The air inlet and front cage of a plug-in fan tray. Datum: x from the centre plane, z from the fan's axis, y rearward from this part's outer face.

- Slides into a steel bracket, 40.2 x 39 mm inside, whose plate starts at y = 22.8. Four M3 countersunk screws enter from outside at y = 17.9: roof x = ±9.5, floor x = ±7.5. Their threads are in this part.
- A latch spring, 16.6 mm high, is riveted inside each side at y = 19, z = -4.5 and 3.5 (2 mm rivets). It steps outward through the side between y = 8.6 and 7.
- A grip on each spring passes the face at x = 19.6 and must stop at x = 17, with 54 N.
- Contact strips on roof and floor hook in at x = ±4.75 and ±14.25, y = 5.1 and 13.7.
- Lamp clip: 4.4 mm hole at x = 13, z = -15.
- Passes 4.1 l/s of air, but no 5 mm rod.
- 50,000 a year.

The part is a guard, a screen and a frame for the latches, so I fold it from one sheet: 0.6 mm DC01 steel from a progressive die, then zinc-plated. Only the face is painted: the contact strips need bare zinc under them, and the gap in the bracket has no room for paint. Outside it is 40 x 38.8 mm, 0.1 mm clear of the bracket all round.

The face has 51 hexagons, 4.4 mm across flats at a pitch of 5. They stop a 5 mm rod and open about 54% of the face, and the 0.6 mm webs are as wide as the sheet is thick, which the punches need.

Roof, floor and sides fold back from the face. Tabs from roof and floor lie inside the sides and are riveted there, which closes the corners. All rivets are countersunk, since the bracket leaves only 0.1 mm over those of the latches.

A notch 17.8 mm high in each side lets the spring through, and its edge at x = 17 is the grip's stop. Bare sheet would give an M3 screw hardly more than one thread, so the four holes have drawn collars 0.8 mm high, for 1.4 mm of thread.

CAD program (FreeCAD, mm):

```python
"""Grille."""

import math
import FreeCAD as App
import Part
from FreeCAD import Vector

M3 = 3
GRILLE_COLLAR = 0.8
GRILLE_T, GRILLE_R = 0.6, 0.6
GRILLE_X, GRILLE_Z = 20, 19.4  # 0.1 clear of the front bracket all round
HEX_AF, HEX_PITCH, HEX_COLUMNS = 4.4, 5, 7
COLUMN_PITCH = HEX_PITCH * math.cos(math.radians(30))
LAMP_AT, LAMP_HOLE = (3 * COLUMN_PITCH, -3 * HEX_PITCH), 4.4
NOTCH_X, NOTCH_Y, NOTCH_Z = 17, 9, 8.9  # its edge in the face stops the grip
RELIEF_Z = 17.9
WALL_STEPS = [(11.5, GRILLE_Z), (17, 18), (22, 12.5)]  # (as far as y, half height)
ROOF_STEPS = [(17, 17.6), (21.4, 13)]  # (as far as y, half width)
TAB_W, TAB_Z = 9.6, 9.6  # corner tabs inside the walls
TAB_RIVET_Y, TAB_RIVET_Z = 6.8, 14.4
TAB_RIVET_D, TAB_RIVET_HEAD = 3.2, 4.8  # the countersink stays within the sheet
LEAF_RIVET_Y, LEAF_RIVET_Z = 19, (-4.5, 3.5)  # uneven, so that each leaf fits its own side only
LEAF_RIVET_D, LEAF_RIVET_HEAD = 2, 3.6
CONE, RIVET_PLAY = 120, 0.1
SCREW_X = 9.5
SCREW_Y = 17.9
FLOOR_SCREW_X = 7.5  # closer together, clear of the lamp's sleeve
FINGERS = 7
FINGER_PITCH = 4.75
ARCH_FROM = 5.1
ARCH_TO = 13.7
SLOT_L, SLOT_W, SLOT_OUT = 4.8, 1.6, 0.6
FINGER_X = [(k - FINGERS // 2) * FINGER_PITCH for k in range(FINGERS)]
SLOTS = [(x, y) for x in FINGER_X[::2] for y in (ARCH_FROM - SLOT_OUT, ARCH_TO + SLOT_OUT)]


def folded(plane, half, depth, length, t, radius):
    """A sheet bent to a U, its base on the plane's x axis, length each way from the plane."""
    origin, x_axis, y_axis = plane
    normal = x_axis.cross(y_axis)
    outer = radius + t

    def at(u, v):
        return origin + x_axis * u + y_axis * v - normal * length

    def line(start, end):
        return Part.LineSegment(at(*start), at(*end)).toShape()

    def bend(side, r):
        points = [
            at(side * (half - outer + r * math.cos(a)), outer - r * math.sin(a))
            for a in (0, math.pi / 4, math.pi / 2)
        ]
        return Part.Arc(*points).toShape()

    outline = Part.Wire([
        line((-half, depth), (-half, outer)),
        bend(-1, outer),
        line((-half + outer, 0), (half - outer, 0)),
        bend(1, outer),
        line((half, outer), (half, depth)),
        line((half, depth), (half - t, depth)),
        line((half - t, depth), (half - t, outer)),
        bend(1, radius),
        line((half - outer, t), (-half + outer, t)),
        bend(-1, radius),
        line((-half + t, outer), (-half + t, depth)),
        line((-half + t, depth), (-half, depth)),
    ])
    return Part.Face(outline).extrude(normal * (2 * length))


def span(u0, u1, v0, v1, height):
    """A block between two pairs of edges, height each way from z = 0."""
    corner = Vector(min(u0, u1), min(v0, v1), -height)
    return Part.makeBox(abs(u1 - u0), abs(v1 - v0), 2 * height, corner)


def hexagons():
    """(x, z) of each hole in the face."""
    for column in range(HEX_COLUMNS):
        rows = 7 + column % 2
        for row in range(rows):
            at = ((column - HEX_COLUMNS // 2) * COLUMN_PITCH, (row - (rows - 1) / 2) * HEX_PITCH)
            if math.dist(at, LAMP_AT) > 1:
                yield at


t = GRILLE_T
wall_end, roof_end = WALL_STEPS[-1][0], ROOF_STEPS[-1][0]

# walls, stepped in height
corners, start = [], 0
for y, z in WALL_STEPS:
    corners += [(start, z), (y, z)]
    start = y
corners += [(y, -z) for y, z in reversed(corners)]
outline = Part.makePolygon([Vector(-GRILLE_X, y, z) for y, z in corners + corners[:1]])
steps = Part.Face(outline).extrude(Vector(2 * GRILLE_X, 0, 0))
plane = (Vector(0, 0, 0), Vector(1, 0, 0), Vector(0, 1, 0))
grille = folded(plane, GRILLE_X, wall_end, GRILLE_X, t, GRILLE_R).common(steps)
relief_x = GRILLE_X - t - GRILLE_R
for z in (RELIEF_Z, -RELIEF_Z - 4):
    grille = grille.cut(Part.makeBox(2 * relief_x, 4, 4, Vector(-relief_x, -2, z)))

# roof and floor
plane = (Vector(0, 0, 0), Vector(0, 0, 1), Vector(0, 1, 0))
grille = grille.fuse(folded(plane, GRILLE_Z, roof_end, ROOF_STEPS[0][1], t, GRILLE_R))
for side in (-1, 1):
    grille = grille.cut(
        span(side * ROOF_STEPS[1][1], side * (ROOF_STEPS[0][1] + t), ROOF_STEPS[0][0], roof_end, GRILLE_Z)
    )

# corner tabs
for side in (1, -1):
    plane = (Vector(0, TAB_RIVET_Y, side * GRILLE_Z), Vector(1, 0, 0), Vector(0, 0, -side))
    grille = grille.fuse(folded(plane, GRILLE_X - t, GRILLE_Z - TAB_Z, TAB_W / 2, t, GRILLE_R))
grille = grille.removeSplitter()

# holes in the face
hole_depth = t + GRILLE_R + 0.1
hex_r = HEX_AF / math.cos(math.radians(30)) / 2
holes = [
    Part.makeCylinder(LAMP_HOLE / 2, hole_depth, Vector(LAMP_AT[0], 0, LAMP_AT[1]), Vector(0, 1, 0))
]
for x, z in hexagons():
    points = [
        Vector(x + hex_r * math.cos(math.radians(60 * k)), 0, z + hex_r * math.sin(math.radians(60 * k)))
        for k in range(6)
    ]
    outline = Part.makePolygon(points + points[:1])
    holes.append(Part.Face(outline).extrude(Vector(0, hole_depth, 0)))
grille = grille.cut(holes)

# notches and slots
for side in (-1, 1):
    grille = grille.cut(span(side * NOTCH_X, side * GRILLE_X, 0, NOTCH_Y, NOTCH_Z))
slots = [
    span(x - SLOT_L / 2, x + SLOT_L / 2, y - SLOT_W / 2, y + SLOT_W / 2, GRILLE_Z) for x, y in SLOTS
]
grille = grille.cut(slots)

# screw holes with their collars
for side, screw_x in ((1, SCREW_X), (-1, FLOOR_SCREW_X)):
    inward = Vector(0, 0, -side)
    for x in (-screw_x, screw_x):
        collar = Part.makeCylinder(
            (M3 + t) / 2, GRILLE_COLLAR, Vector(x, SCREW_Y, side * (GRILLE_Z - t)), inward
        )
        bore = Part.makeCylinder(M3 / 2, t + GRILLE_COLLAR, Vector(x, SCREW_Y, side * GRILLE_Z), inward)
        grille = grille.fuse(collar).cut(bore)

# rivet holes
rivets = [(TAB_RIVET_Y, z, TAB_RIVET_D, TAB_RIVET_HEAD, 2 * t) for z in (-TAB_RIVET_Z, TAB_RIVET_Z)]
rivets += [(LEAF_RIVET_Y, z, LEAF_RIVET_D, LEAF_RIVET_HEAD, t) for z in LEAF_RIVET_Z]
for side in (1, -1):
    inward = Vector(-side, 0, 0)
    for y, z, d, head, depth in rivets:
        at = Vector(side * GRILLE_X, y, z)
        hole = Part.makeCylinder((d + RIVET_PLAY) / 2, depth, at, inward)
        sink = Part.makeCone(head / 2, 0, head / 2 / math.tan(math.radians(CONE / 2)), at, inward)
        grille = grille.cut(hole.fuse(sink))

result = grille.removeSplitter()
Part.show(result)
```
